- The fixed tube between a robot's elbow and its rolling wrist. Datum: its rear mounting face, x forward.
- Elbow housing: bore 210, 24 deep; twelve M12 on a 238 circle; a 10 mm dowel at radius 119, whose place scatters by ±0.06.
- Roll reducer at x = 620: flange 234, spigot 188 × 20, twenty M10 on 212.
- A 48 mm drive tube turns on the axis all the way through. A 65 × 100 × 18 ball bearing carries it at the rear.
- Oil behind the rear end, grease round the reducer, and neither may enter the tube between.
- Two M6 equipment holes at the upper left, x = 190; a reamed 6 mm hole on top, x = 595, for setting the roll axis to zero.
- Load: 180 kg centred at x = 1,465 and a 65 kg wrist at about 940; roll torque 2.4 kN m peak.
- Its weight hangs on the elbow drive.
- Yearly number: 1,500.

Bending sets the shape. Where the tube is slimmest, 156 across with a 13 wall, load and wrist make about 2.05 kN m on 193,000 mm³, or 11 MPa. Strength is plentiful; the wide tube is there for stiffness. It tapers from 206 near the root to 156, following the moment.

A356, sand cast round one core with a print at each end, gives tube, flanges and inner webs in one piece. It is aged to T6.

A 35 thick web at the root holds the bearing and a lip seal against the oil. A second web, 16 thick, holds the seal that keeps the grease at the reducer. A collar of 236 takes the reducer.

The 210 spigot centres the part. A round dowel hole would fight it over ±0.06 of scatter, so the hole is a radial slot, 10 × 12. It fixes only the angle, and the twelve bolts carry the torque. Both ends are machined to keep the shafts in line.

CAD program (CadQuery, mm):

```python
"""Forearm. Its rear mounting face, the brief's datum, lies at x = 285 here: take 285 off for the brief's x."""

import math
import cadquery as cq

STOCK = 4  # machining stock on castings
LEAD_IN = 0.8
SHIM = 1  # nominal; each is chosen at assembly to leave 0.05 of end play
PLAY = 0.04  # off a spigot that slides into its pilot
SLIDE = 0.02
PITCH = {3: 0.5, 4: 0.7, 5: 0.8, 6: 1, 8: 1.25, 10: 1.5, 12: 1.75, 16: 2, 20: 2.5}
CLEARANCE = {3: 3.4, 4: 4.5, 5: 5.5, 6: 6.6, 8: 9, 10: 11, 12: 13.5, 16: 17.5, 20: 22}


def polar(r, angle):
    return r * math.cos(math.radians(angle)), r * math.sin(math.radians(angle))


def ring(circle, count, start=0.0):
    return [polar(circle / 2, start + 360 * k / count) for k in range(count)]


ROLL_OD, ROLL_SPIGOT, ROLL_CIRCLE, ROLL_BOLTS, ROLL_BOLT = 234, 188, 212, 20, 10
ZERO_D = 6
GEARBOX_FRONT = 285
GEARBOX_MOUTH = 210
ROOT_R, ROOT_T, ROOT_CIRCLE, ROOT_BOLTS = 134, 24, 238, 12
ROOT_DOWEL = [(-ROOT_CIRCLE / 2, 0)]
ROOT_SLOT_L, ROOT_SLOT_DEPTH = 12, 12  # the spigot centres the forearm
ROLL_SEAT = 905
FOREARM_SKIN = [(330, 103), (400, 92), (500, 85), (630, 81), (760, 78)]
FOREARM_WALL = 13
WAYS = {"+X": ((1, 0, 0), (0, 1, 0)), "-X": ((-1, 0, 0), (0, 1, 0)), "+Y": ((0, 1, 0), (1, 0, 0)), "-Y": ((0, -1, 0), (1, 0, 0)), "+Z": ((0, 0, 1), (1, 0, 0))}


def facing(way, x=0.0, y=0.0, z=0.0):
    """The place of a face that looks that way."""
    normal, x_dir = WAYS[way]
    return cq.Location(cq.Plane(origin=(x, y, z), xDir=x_dir, normal=normal))


def rounded(wire, corners):
    """A sketch of that outline with its corners (x, y, radius) rounded."""
    sketch = cq.Sketch().face(wire)
    for x, y, radius in corners:
        sketch.reset().vertices(cq.selectors.NearestToPointSelector((x, y, 0))).fillet(radius)
    return sketch.reset()


def spun(points, at=cq.Location()):
    """A solid of revolution about z through corners (r, z), or (r, z, radius) where one is rounded."""
    outline = cq.Wire.makePolygon([cq.Vector(p[0], p[1], 0) for p in points], close=True)
    profile = rounded(outline, [p for p in points if len(p) == 3])
    return cq.Workplane("XZ").placeSketch(profile).revolve(360, (0, 0, 0), (0, 1, 0)).val().moved(at)


def boss(d, depth, at, draft=3, edge=3):
    """A drafted round boss whose top, d across, lies at that place."""
    return spun([(0, -depth), (d / 2 + depth * math.tan(math.radians(draft)), -depth), (d / 2, 0, edge), (0, 0)], at)


DRILL_POINT, JIG_POINT = math.tan(math.radians(20)) / 2, math.tan(math.radians(31)) / 2


def seat(at, d, height, fit=False):
    r, h = d / 2, height
    mouth = [(r, h - LEAD_IN), (r + LEAD_IN + 0.2, h + 0.2), (0, h + 0.2)] if fit else [(r, h), (0, h)]
    return spun([(0, 0), (r, 0), *mouth], at)


def rim(at, d, keep, height):
    """A ring face round what is kept."""
    return spun([(keep / 2, 0), (d / 2, 0), (d / 2, height), (keep / 2, height)], at)


def slot(at, length, w, height):
    return cq.Workplane().slot2D(length, w).extrude(height).val().moved(at)


def at_points(tool, at, points):
    return [tool.moved(at * cq.Location((x, y, 0))) for x, y in points]


def port(at, points, length, thread=11):
    """A grease or fixture hole, closed by a taper plug M10 x 1."""
    tool = spun([(0, 3), (5, 3), (5, -thread), (4.5, -thread), (4.5, -length), (0, -length - 9 * DRILL_POINT)])
    return at_points(tool, at, points)


def tapped(at, points, size, depth, drilled=0):
    r, core, deep = size / 2, (size - PITCH[size]) / 2, drilled or depth + 3 * PITCH[size]
    tool = spun([(0, 0.1), (r, 0.1), (r, -depth), (core, -depth), (core, -deep), (0, -deep - 2 * core * DRILL_POINT)])
    return at_points(tool, at, points)


def drilled(at, points, d, depth, point=DRILL_POINT):
    tool = spun([(0, 0.1), (d / 2, 0.1), (d / 2, -depth), (0, -depth - d * point)])
    return at_points(tool, at, points)


def zero_hole(at, depth=10):
    return drilled(at, [(0, 0)], ZERO_D, depth, point=JIG_POINT)


ROLL_AT = facing("+X", ROLL_SEAT)
ROOT_END, ROOT_BEARING = GEARBOX_FRONT - 12, 18 + SHIM
SEAL_WEB = (768, 784)  # closes the roll reducer's grease room.
ROOT_SEAL, ROOT_WEB = ROOT_END + 30, 35  # the seal's floor in the web that closes the elbow's oil bath.
GREASE_BOSSES = [facing("+Y", 800, 116, 0), facing("-Y", 800, -116, 0)]
TIE_RODS = ring(124, 4, 45)  # the fixture's rods pass through root and web; the holes are plugged afterwards
FOREARM_PORTS = [
    *port(facing("-X", ROOT_END), TIE_RODS, ROOT_WEB + 5),
    *port(facing("+X", SEAL_WEB[1]), TIE_RODS, 22),
    *(tool for at in GREASE_BOSSES for tool in port(at, [(0, 0)], 48)),
]
FOREARM_CUTS = [
    rim(facing("-X", GEARBOX_FRONT), 2 * ROOT_R + 8, GEARBOX_MOUTH - PLAY, 13),
    rim(facing("-X", GEARBOX_FRONT + ROOT_T + 14), 2 * ROOT_R + 8, 212, 14),
    seat(facing("-X", ROOT_END + ROOT_BEARING), 100 + SLIDE, ROOT_BEARING, fit=True),
    seat(facing("-X", ROOT_SEAL - 8), 88, ROOT_SEAL - 8 - ROOT_END - ROOT_BEARING),
    seat(facing("-X", ROOT_SEAL), 62, 8, fit=True),
    slot(facing("-X", GEARBOX_FRONT + ROOT_SLOT_DEPTH) * cq.Location((*ROOT_DOWEL[0], 0)), ROOT_SLOT_L, 10, ROOT_SLOT_DEPTH),
    seat(ROLL_AT, 250, STOCK + 1),
    seat(facing("+X", ROLL_SEAT - 24), ROLL_SPIGOT, 24, fit=True),
    seat(facing("+X", SEAL_WEB[1] - 8), 62, 8, fit=True),
]
EQUIPMENT_HOLES = [cq.Location((0, 0, 0), (1, 0, 0), angle) * facing("+Y", 475, 86.6) for angle in (56, 80)]
FOREARM_HOLES = [
    *drilled(facing("-X", GEARBOX_FRONT), ring(ROOT_CIRCLE, ROOT_BOLTS, 15), CLEARANCE[12], ROOT_T + 2),
    *tapped(ROLL_AT, ring(ROLL_CIRCLE, ROLL_BOLTS, 180 / ROLL_BOLTS), ROLL_BOLT, 23),
    *zero_hole(facing("+Z", 880, 0, ROLL_OD / 2 + 1)),
    *(tool for at in EQUIPMENT_HOLES for tool in tapped(at, [(0, 0)], 6, 8, 10)),
]


def forearm_outer():
    collar, back = ROLL_OD / 2 + 1, GEARBOX_FRONT + ROOT_T + 3
    skin = cq.Edge.makeSpline([cq.Vector(x, r, 0) for x, r in FOREARM_SKIN])
    corners = [FOREARM_SKIN[-1], (775, 78), (812, 103), (838, 106), (850, collar), (ROLL_SEAT + STOCK, collar), (ROLL_SEAT + STOCK, 0), (ROOT_END, 0), (ROOT_END, 104),
               (GEARBOX_FRONT - STOCK, 104), (GEARBOX_FRONT - STOCK, ROOT_R), (back, ROOT_R), (back + 1, 107), FOREARM_SKIN[0]]
    lines = cq.Wire.makePolygon([cq.Vector(x, r, 0) for x, r in corners]).Edges()
    side = rounded(
        cq.Wire.assembleEdges([skin, *lines]),
        [(775, 78, 30), (812, 103, 20), (838, 106, 8), (850, collar, 8), (back + 1, 107, 3)],
    )
    outer = cq.Workplane("XY").placeSketch(side).revolve(360, (0, 0, 0), (1, 0, 0))
    for at in GREASE_BOSSES:
        outer = outer.union(boss(34, 50, at, draft=6))
    return outer


def forearm_room():
    tube = [(r - FOREARM_WALL, x) for x, r in FOREARM_SKIN]
    return spun([(0, 250), (27, 250), (27, ROOT_END + ROOT_WEB), (90, ROOT_END + ROOT_WEB, 8), *tube, (65, SEAL_WEB[0], 4), (27, SEAL_WEB[0]), (27, SEAL_WEB[1]), (71, SEAL_WEB[1], 3), (86, 820), (90, 860), (90, 930), (0, 930)], facing("+X"))


part = forearm_outer().cut(forearm_room())

# faces and seats in turn, then all holes
for tool in FOREARM_CUTS:
    part = part.cut(tool, clean=False)
part = part.cut(cq.Workplane().newObject(FOREARM_PORTS + FOREARM_HOLES), clean=False)

result = part
```
